- Purpose: the body of a player's console on the front of an arcade crane. It holds the controls, and players lean on it with 400 N.
- Datum: cabinet's front face at the console's centre; y is negative toward the player.
- Lit front plate: 524 x 108 mm with half-round ends. Its back is at y -147, and the body must follow its outline.
- Two flat plates, 522 x 106 mm with half-round ends, close the body at y 0 to -2 and y -146 to -147. The rear one has a 478 x 62 mm opening with half-round ends: the leads pass through it, and the nuts of the panel's studs are put on through it before the console is bolted to the cabinet.
- Control panel: 382 x 136 x 2 mm, on top, centred at y -74. It has four M4 studs at ±182 and ±55 mm from its centre.
- Below the panel hang a joystick base 76 mm square, centred 128 mm left, a 24 mm button 128 mm right, and a display 96 x 46 mm in the middle. They go in with the panel.
- Indoors, touched all day. 300 a year.

The lit front sets the outline, so the body is a band of that shape: 1 mm DC01, laser-cut flat, rolled at both ends to an outside radius of 54 mm, and closed by one weld. The seam is underneath, where the player does not see it. Powder coat follows welding.

- The band is 147 mm deep and fits over both end plates.
- The top window is 344 x 100 mm with R6 corners. The joystick base reaches 166 mm from the middle and the window 172 mm, so the panel drops in with its controls fitted.
- The panel overlaps the rim by 19 mm at the ends and 18 mm at front and back. Its front edge lies 4 mm from the front end plate, so a leaning player's load goes into a plate standing on edge rather than into the thin rim.
- Four 4.5 mm holes outside the window's corners take the panel's studs.

The part in build123d (millimetres):

```python
"""Console shell."""

from build123d import *

BOTH = (-1, 1)
CLEAR = {3: 3.4, 4: 4.5, 5: 5.5, 6: 6.6}  # clearance holes
CONSOLE_DEPTH = 160
T = 1
CONSOLE_W = 524
CONSOLE_H = 108
CONSOLE_DIFFUSER = 12
CONSOLE_L = CONSOLE_DEPTH - CONSOLE_DIFFUSER - T
PANEL_W, PANEL_D, PANEL_Y = 382, 136, -74
PANEL_STUDS = [(sx * 182, sy * 55) for sx in BOTH for sy in BOTH]  # their nuts are inside the console


def face_on(y):
    """The plane of x and z at y; it looks toward -y."""
    return Plane.XZ.offset(-y)


def level(z):
    return Plane.XY.offset(z)


with BuildPart() as shell:
    with BuildSketch(face_on(0)):
        SlotOverall(CONSOLE_W, CONSOLE_H)
        SlotOverall(CONSOLE_W - 2 * T, CONSOLE_H - 2 * T, mode=Mode.SUBTRACT)
        with Locations((0, -CONSOLE_H / 2)):
            Rectangle(0.2, 4, mode=Mode.SUBTRACT)  # welded seam
    extrude(amount=CONSOLE_L)
    with BuildSketch(level(CONSOLE_H / 2)):
        with Locations((0, PANEL_Y)):
            RectangleRounded(PANEL_W - 38, PANEL_D - 36, 6)
            with Locations(PANEL_STUDS):
                Circle(CLEAR[4] / 2)
    extrude(amount=-T, mode=Mode.SUBTRACT)

result = shell.part
```
